Here is the driving half of a play-free gear pair in a robot's forearm. The other half is a loose gear beside it, turned by springs so that both flanks of the big wheel stay in touch.

z = 0 is the rear face of the big wheel's teeth, ahead of its hub: 80 teeth, module 1.5, 18 mm wide, axis 100.5 mm away. The loose gear fills z 11 to 18. It runs on a hub whose ⌀16 spigot reaches back to z 7.

The reducer's output has a ⌀38 spigot ending at z 2, a shoulder at z −1, and six M5 threads on a 27 mm circle; the screws come through the hub. Two springs, ⌀8 and 20 mm long as fitted, where each presses with 285 N, lie opposite each other at radius 28, half in each gear. The loose gear has two 5 mm setting holes at radius 31, square to the springs.

Peak 44 N m, in grease. 3,000 a year.

Centre distance and module leave 2 × 100.5 / 1.5 − 80 = 54 teeth, tip ⌀84. The gear fills z 0 to 11, so it has the wider share of the face, because in one direction it alone carries the peak, and on top of it the 2 × 285 × 0.028 = 16 N m with which the loose gear pushes back: (44 + 16) / 0.0405 = 1,480 N at the teeth.

A ⌀38 recess, 2 mm deep, centres it on the reducer, and a ⌀16 bore centres the hub. Both are ground, so loose gear and pinion run true to each other. Six 5.5 mm holes let the hub's screws clamp all of it to the output.

The front face has two pockets 4.2 mm deep, half a spring each. One end of each pocket is the spring's seat, and the other leaves 2.5 mm for the halves to turn. Two reamed 5 mm holes match the loose gear's, so a pin can hold the springs wound while the pair goes into mesh.

42CrMo4 is hobbed and induction hardened at the teeth only, which leaves pockets and holes undistorted.

The part in CadQuery (millimetres):

```python
"""Roll pinion. The brief's z = 0 is z = 112 here; z points the same way."""

import math
import cadquery as cq

LEAD_IN = 0.5
CLEARANCE = {3: 3.4, 4: 4.5, 5: 5.5, 6: 6.6, 8: 9, 10: 11, 16: 18}
WAVE_HUB = 38
WAVE_CIRCLES = (27, 71)
ROLL_MODULE, ROLL_TEETH, ROLL_FACE, ROLL_THINNING = 1.5, (54, 80), (112, 130), 0.05
PINION_SPLIT = 123
SCISSOR_SPRING_R = 28
SCISSOR_SPRING = (8, 20)
SETTING_HOLE, SETTING_HOLE_R, SETTING_ANGLES = 5, 31, (90, 270)


def polar(r, angle):
    return r * math.cos(math.radians(angle)), r * math.sin(math.radians(angle))


def flank(module, teeth, shift, thinning):
    """Root radius, and points (radius, half the tooth's angle) up an involute flank of 20 degrees."""
    pitch, press = module * teeth / 2, math.radians(20)
    base, root, tip = pitch * math.cos(press), pitch + module * (shift - 1.25), pitch + module * (shift + 1.1)
    involute = lambda a: math.tan(a) - a
    half = (module * (math.pi / 2 + 2 * shift * math.tan(press)) - thinning) / (2 * pitch) + involute(press)
    low = max(base, root)
    return root, [(r, math.degrees(half - involute(math.acos(base / r)))) for r in (low, 0.6 * low + 0.4 * tip, tip)]


def tip_d(module, teeth, shift=0.0):
    return module * (teeth + 2 + 2 * shift)


def tooth_gaps(module, teeth, span, shift, thinning):
    """The gaps of a spur gear that has a tooth on +x."""
    _, side = flank(module, teeth, shift, thinning)
    near = [polar(r, a) for r, a in side]
    far = [polar(r, 360 / teeth - a) for r, a in side]
    gap = (
        cq.Workplane("XY", origin=(0, 0, span[0]))
        .moveTo(*near[0])
        .threePointArc(near[1], near[2])
        .threePointArc(polar(side[-1][0], 180 / teeth), far[2])
        .threePointArc(far[1], far[0])
        .close()
        .extrude(span[1] - span[0])
        .val()
    )
    return cq.Workplane("XY").polarArray(0, 0, 360, teeth).eachpoint(lambda loc: gap.moved(loc))


def spring_pocket():
    """Half of the room for a scissor spring. The spring bears on the +y end, whose corners are drilled free."""
    d, fitted = SCISSOR_SPRING
    half = d / 2 + 0.2
    floor = PINION_SPLIT - half
    pocket = (
        cq.Workplane("XY")
        .box(2 * half, fitted + 2.5, half, centered=(True, True, False))
        .edges("|Z")
        .fillet(2.1)
        .translate((SCISSOR_SPRING_R, -1.25, floor))
    )
    corners = (
        cq.Workplane("XY", origin=(SCISSOR_SPRING_R, 0, floor))
        .pushPoints([(x * (half - 1), fitted / 2 - 1) for x in (-1, 1)])
        .circle(3.5 / 2)
        .extrude(half)
    )
    return pocket.union(corners)


PINION_TIP = tip_d(ROLL_MODULE, ROLL_TEETH[0])
start, tip_r, hub_r, bore_r = ROLL_FACE[0], PINION_TIP / 2, WAVE_HUB / 2, 16 / 2

blank = (
    cq.Workplane("XZ")
    .polyline([
        (tip_r - LEAD_IN, start),
        (tip_r, start + LEAD_IN),
        (tip_r, PINION_SPLIT - LEAD_IN),
        (tip_r - LEAD_IN, PINION_SPLIT),
        (bore_r + LEAD_IN, PINION_SPLIT),
        (bore_r, PINION_SPLIT - LEAD_IN),
        (bore_r, start + 2 + LEAD_IN),
        (bore_r + LEAD_IN, start + 2),
        (hub_r, start + 2),
        (hub_r, start + LEAD_IN),
        (hub_r + LEAD_IN, start),
    ])
    .close()
    .revolve(360, (0, 0, 0), (0, 1, 0))
)

drilled = (
    blank.copyWorkplane(cq.Workplane("XY", origin=(0, 0, PINION_SPLIT)))
    .polarArray(WAVE_CIRCLES[0] / 2, 0, 360, 6)
    .hole(CLEARANCE[5])
    .pushPoints([polar(SETTING_HOLE_R, a) for a in SETTING_ANGLES])
    .hole(SETTING_HOLE)
)

pocket = spring_pocket()
result = (
    drilled.cut(pocket)
    .cut(pocket.rotate((0, 0, 0), (0, 0, 1), 180))
    .cut(tooth_gaps(ROLL_MODULE, ROLL_TEETH[0], (start, PINION_SPLIT), 0.0, ROLL_THINNING))
)
```
